- Gives a lasting M5 thread behind a cabinet's front flange, where a removable panel hangs on its screws.
- The flange is 304 sheet, 2 mm thick. The screw's hole is 13 mm from the flange's free edge, and 42 mm from the outside of the cabinet's wall.
- The panel weighs 7.7 kg and hangs on six screws. Fitters loosen them often, from the front, and cannot reach behind to hold a nut.
- The screw is of stainless steel, and reaches 6.5 mm past the flange's rear face.
- Inside the cabinet, but outside its sealed control compartment: the space behind the panel is open to the tunnel that the bags pass through, so damp can reach it.
- 240 a year.

Two millimetres of flange would give an M5 screw only 2.5 turns of thread. A plate of 5 mm gives six, and the screw still passes right through it.

It must never turn with the screw, so it is welded to the flange. Hence 304, the flange's own alloy. The plate is 22 mm wide. With its thread in the middle it ends 2 mm inside the flange's free edge, which leaves a ledge for the weld. Its 40 mm height gives long edges to weld well away from the thread.

The load is small, 7.7·9.81/6 = 13 N a screw, so thread life sets the thickness and not strength. Thickness alone does not make the thread last, though: screw and plate are both stainless, and such threads gall and seize when they are worked often. The screws must have anti-seize paste, not threadlocker, before they first go in, and again whenever they are taken right out. The blank is laser cut with 3 mm corners, drilled and tapped in a jig, and tumbled. A single central hole means that it fits either way up.

The model, in CadQuery:

```python
"""Nut plate."""

import cadquery as cq

NUT_PLATE = (22, 40, 5)

result = (
    cq.Workplane("XY")
    .box(*NUT_PLATE, centered=(True, True, False))
    .edges("|Z")
    .fillet(3)
    .faces(">Z")
    .workplane(origin=(0, 0, 0))
    .hole(5)
)
```
